Where a carrier's cross arm meets its closed side, an upright gusset leaves an open corner on top that needs covering and rounding off toward the load. Take x from the carrier's outer face and y from the arm's inner face toward the load. The arm runs from y -80 to 0, but its edges are rounded to 12 mm, so that its top is level only from y -68 to -12. The gusset, 6 mm thick at x 0 to 6, has its top at the same height as far as y 70. A housing stands on the arm from x 90 on, with its face toward the load at y -3; it is welded on after the corner is covered. The corner of a mesh box comes to x 157, y 28 and needs 15 mm of air. Someone may step on the corner with 1 kN. Both neighbours are structural steel. The yearly number is 300.

Arm and gusset end at one height, so a flat plate can lie on both and be welded to them. It is laser-cut from 6 mm S355. A foot 60 mm out from the arm bends it over the edge of the level top, 72 mm away, where it is 83 mm wide, with about 145 MPa, even without the gusset's help.

The outline starts 3 mm inside the outer face, which leaves a step for the weld to the gusset. At the back it ends 4 mm inside the arm's far edge, but hangs 3 mm above the rounding there, too far for a sound fillet weld. Beside the housing it stops at x 86, 4 mm short. This edge is welded to the arm instead, along the level 56 mm from y -68 to -12, with a leg of 3 mm and before the housing goes on. The foot loads that weld with about 33 MPa.

Toward the load, a hollow curve of 62 mm radius runs from the cover into a narrow tongue along the arm. It replaces a sharp inner corner and passes the box's corner with about 23 mm of air. The tongue passes the housing by 1 mm and stands free above the arm's rounded edge. The full 1 kN on its very tip gives about 430 MPa: it may stay slightly bent, but a flat section of S355 folds only at about 530. The same blank, turned over, fits the other arm.

The model, in FreeCAD:

```python
"""Corner plate. Lies on the arm and the gusset, beside the switch housing, and rounds the corner of the load bay."""

import math

import FreeCAD as App
import Part
from FreeCAD import Vector

FRAME_ARM = (80, 120, 6)
FRAME_HALF = 550
GUSSET_T = 6
SPINE = (100, 80, 6)
GUSSET_TOP, CORNER_BLEND = 150, 62
DESK_X = -460


def outline(*corners):
    """A closed outline through corners (x, y), or (x, y, radius) where they are rounded."""
    points = [Vector(c[0], c[1], 0) for c in corners]
    arcs, ends = [], []
    for i, (x, y, *radius) in enumerate(corners):
        p = points[i]
        if not radius:
            arcs.append(None)
            ends.append((p, p))
            continue
        r = radius[0]
        u = (points[i - 1] - p).normalize()
        v = (points[(i + 1) % len(points)] - p).normalize()
        half = u.getAngle(v) / 2
        start = p + u * (r / math.tan(half))
        stop = p + v * (r / math.tan(half))
        middle = p + (u + v).normalize() * (r / math.sin(half) - r)
        arcs.append(Part.Arc(start, middle, stop).toShape())
        ends.append((start, stop))

    edges = []
    for i, arc in enumerate(arcs):
        if arc:
            edges.append(arc)
        edges.append(Part.LineSegment(ends[i][1], ends[(i + 1) % len(ends)][0]).toShape())
    return Part.Face(Part.Wire(edges))


outer, beside, inner, end = 4 - FRAME_ARM[0], DESK_X + FRAME_HALF - 4, GUSSET_T + SPINE[0], GUSSET_TOP - FRAME_ARM[0]
tip = inner + CORNER_BLEND + 4
profile = outline((3, outer, 4), (beside, outer, 4), (beside, -2), (tip, -2), (tip, 4), (inner, 4, CORNER_BLEND), (inner, end), (3, end))

result = profile.extrude(Vector(0, 0, GUSSET_T))
Part.show(result)
```
